- Job: join two upright rings around a syringe barrel into one stiff holder, from the side.
- Datum: the middle of the front ring's thickness, at the height of the barrel's axis. The front ring's tab there is 3.8 mm high and 2.5 mm thick, and runs on through the cheek to serve as the holder's pivot.
- The rear ring's tab, 8 mm high and 2.5 mm thick, is centred 10 mm behind.
- Between the rings' edges and the trunk's side there is 3 mm. The holder swings in there and must not rub.
- Loads are small: the free end of the barrel and its plunger hang behind the rings.
- Pushed together by hand, without glue.
- Two per toy, 40,000 a year, indoors.

In a 3 mm gap, 2.5 mm plywood leaves 0.5 mm to swing, which covers the small errors of several cut pieces in a row. The outline and both slots come off the laser in one go.

The slots are 2.4 × 3.7 mm and 2.4 × 7.9 mm, 10 mm apart. Each is 0.1 mm smaller than its tab both ways, so the rings press in and stay square to the cheek. The different heights also keep the child from swapping the rings.

The plate is 19 × 14 mm with rounded corners. That leaves 3.3 mm of wood beyond each slot and about 3 mm above and below the taller one, so that pressing in the tabs does not split it. It has no left or right hand: turned over, it fits the other side.

The model, in FreeCAD:

```python
"""Cheek."""

import FreeCAD as App
import Part
from FreeCAD import Vector

T = 2.5  # basswood model plywood
TIGHT = 0.1  # interference of a tab in its slot, set with a slot gauge for each batch of sheet
SLOT = T - TIGHT
CORNER_R = 1.5
TRUNNION_TAB = 3.8
RING_TAB = 8
RING_PITCH = 10
CHEEK_H, CHEEK_END = 14, 4.5


def slot(x, length):
    return Part.makeBox(SLOT, length, T, Vector(x - SLOT / 2, -length / 2, 0))


cheek = Part.makeBox(
    RING_PITCH + 2 * CHEEK_END, CHEEK_H, T, Vector(-RING_PITCH - CHEEK_END, -CHEEK_H / 2, 0)
)
corners = [e for e in cheek.Edges if abs(e.CenterOfMass.z - T / 2) < 1e-6]
cheek = cheek.makeFillet(CORNER_R, corners)
cheek = cheek.cut([slot(0, TRUNNION_TAB - TIGHT), slot(-RING_PITCH, RING_TAB - TIGHT)])

result = cheek
Part.show(result)
```
